On top of a robot's elbow sits a terminal box: a welded tub under a lift-off hood. The joint between them must keep out dust and splashes to IP54.

The tub's rim is the bare edge of 2 mm sheet, 304 × 236 mm over the outside. With the hood screwed down, its flat roof stops 3.5 mm above the rim. The hood's screws lie outside the rim, so they need no sealing. The seal should stay on the hood when a technician lifts it off, and survive being opened for service. Hood and tub are bent sheet, and may sit a millimetre or two off centre.

We build 300 boxes a year.

A sheet edge only 2 mm wide needs a soft, thick seal to sink into. I use self-adhesive closed-cell EPDM foam, 5 mm thick. The 3.5 mm gap squeezes it by 1.5 mm, or 30%, enough to close over an uneven rim without crushing the cells for good.

The frame is 312 × 244 outside and 10 mm wide all round. That puts the rim in the middle of the band, with 4 mm of foam on each side, so a hood that sits a little off centre still seals.

It is one closed ring with 3 mm corners, cut on a steel-rule die. Strips would be cheaper in foam but would leave four butt joints to leak. The adhesive side goes on the hood's roof, so the seal lifts off with it.

The part in build123d (millimetres):

```python
"""Hood gasket."""

import math
from build123d import *

def both(value):
    return -value, value


UPPER_BOX = (152, 150, 110)
TUB_HALF = 118
HOOD_GASKET_T = 5
HOOD_GASKET_W = 10
HOOD_EAVE = 4
CUT = Mode.SUBTRACT


def outline(points):
    """A sketch through corners (x, y) or (x, y, radius)."""
    sketch = Face(Wire.make_polygon([p[:2] for p in points]))
    for radius in sorted({p[2] for p in points if len(p) > 2}):
        corners = sketch.vertices()
        sketch = sketch.fillet_2d(radius, [min(corners, key=lambda v: math.dist((v.X, v.Y), p[:2])) for p in points if p[2:] == (radius,)])
    return sketch


def oblong(x0, x1, y0, y1, radius=0):
    return outline([(x, y, radius) if radius else (x, y) for x, y in ((x0, y0), (x1, y0), (x1, y1), (x0, y1))])


def pad(sketch, z0, z1, face=Plane.XY, mode=Mode.ADD, taper=0, edge=(0, 0)):
    """Extrudes a sketch from z0 to z1 above a face. edge: the radii of the edges at z0 and at z1."""
    if not any(edge) and not taper:
        extrude(face.offset(z0) * sketch, z1 - z0, dir=face.z_dir, mode=mode)
        return
    with BuildPart() as block:
        extrude(Plane.XY.offset(z0) * sketch, z1 - z0, dir=(0, 0, 1), taper=taper)
        for z, radius in zip((z0, z1), edge):
            if radius:
                fillet(block.edges().filter_by_position(Axis.Z, z - 0.01, z + 0.01), radius)
    add(block.part.moved(face.location), mode=mode)


x, y = UPPER_BOX[0] + HOOD_EAVE, TUB_HALF + HOOD_EAVE
with BuildPart() as gasket:
    pad(oblong(*both(x), *both(y), 3), 0, HOOD_GASKET_T)
    pad(oblong(*both(x - HOOD_GASKET_W), *both(y - HOOD_GASKET_W), 3), 0, HOOD_GASKET_T, mode=CUT)

result = gasket.part
```
